Glass shelves in a medicine cabinet rest at both ends on supports fixed to upright steel webs. Design the support for the upper half.

- Webs are 2.5 mm sheet, with 957.5 mm between their faces. Each face gets two supports, starting 10 and 290 mm behind the shelf's front edge.
- Shelves are 945 mm long, 370 mm deep and 5 mm thick. They slide in from the front.
- A shelf's top may lie at any step of 35 mm from 1,075 to 2,335 mm above the floor.
- The glass must keep at least 10 mm of bearing when pushed fully to one side.
- Tie rods run from web to web from 70 mm behind the front edge.
- A loaded shelf weighs 80 N, shared by four supports.
- Left and right ends should use one part.
- 4,800 a year.

At 4,800 a year, a strip punched flat and then roll formed from coil pays for its rolls. The steel is 1 mm thick, as each shelf puts only 20 N on a support's tooth.

The section is a channel 40 mm wide and 18 mm high, with a 12 mm flange along one side for spot welds to the web. At 52 mm overall it ends 8 mm before the tie rods.

There are 37 slots, 5.8 mm high, so the glass has 0.8 mm of play. The rear wall is cut only to 4.5 mm from the web, and this root stops the glass endways. Between two roots there are 948.5 mm for 945 mm of glass. Pushed to one side, the shelf still lies 10 mm on the other support.

The slots are symmetrical about the middle of the 1,289 mm length, so the support fits either way up and serves both ends.

The part in CadQuery (millimetres):

```python
"""Upper support."""

import cadquery as cq

SLOT_PITCH, EYE_LEVEL = 35, 1425  # a shelf's top may lie at EYE_LEVEL and every SLOT_PITCH from it
GLASS_T = 5
COMB_T, COMB_W, COMB_H, COMB_FLANGE, COMB_SLOT = 1, 52, 18, 12, GLASS_T + 0.8
COMB_ROOT = 4.5  # the glass has 3.5 of play along its bay, and lies at least 10 on the teeth
RACK_Z = {"Tall": (148, 2352), "Upper": (1058, 2352), "Lower": (218, 812), "Base": (148, 1022), "Top": (1408, 2352)}


def shelf_support(z0, z1):
    """A roll-formed comb: x = 0 is its own front, 10 or 290 behind the shelf's front edge; y = 0 lies on the web, and z = 0 is its middle. It fits either way up."""
    t = COMB_T
    flank = COMB_W - COMB_FLANGE - t
    # the section of a bent sheet, with an inside radius of one thickness
    comb = (
        cq.Workplane("XY")
        .moveTo(0, 0)
        .lineTo(0, COMB_H - 2 * t)
        .tangentArcPoint((2 * t, 2 * t))
        .lineTo(flank - t, COMB_H)
        .tangentArcPoint((2 * t, -2 * t))
        .lineTo(flank + t, 2 * t)
        .tangentArcPoint((t, -t))
        .lineTo(COMB_W, t)
        .lineTo(COMB_W, 0)
        .lineTo(flank + 2 * t, 0)
        .tangentArcPoint((-2 * t, 2 * t))
        .lineTo(flank, COMB_H - 2 * t)
        .tangentArcPoint((-t, t))
        .lineTo(2 * t, COMB_H - t)
        .tangentArcPoint((-t, -t))
        .lineTo(t, 0)
        .close()
        .extrude((z1 - z0 - GLASS_T) / 2, both=True)
    )
    levels = [z - (z0 + z1) / 2 for z in range(EYE_LEVEL % SLOT_PITCH, z1, SLOT_PITCH) if z > z0]
    for y, reach in ((COMB_ROOT, COMB_W), (0, flank / 2)):
        slots = (
            cq.Workplane("XZ", origin=(0, y, 0))
            .pushPoints([(reach / 2, z) for z in levels])
            .rect(reach, COMB_SLOT)
            .extrude(-COMB_H)
        )
        comb = comb.cut(slots)
    return comb


result = shelf_support(*RACK_Z["Upper"])
```
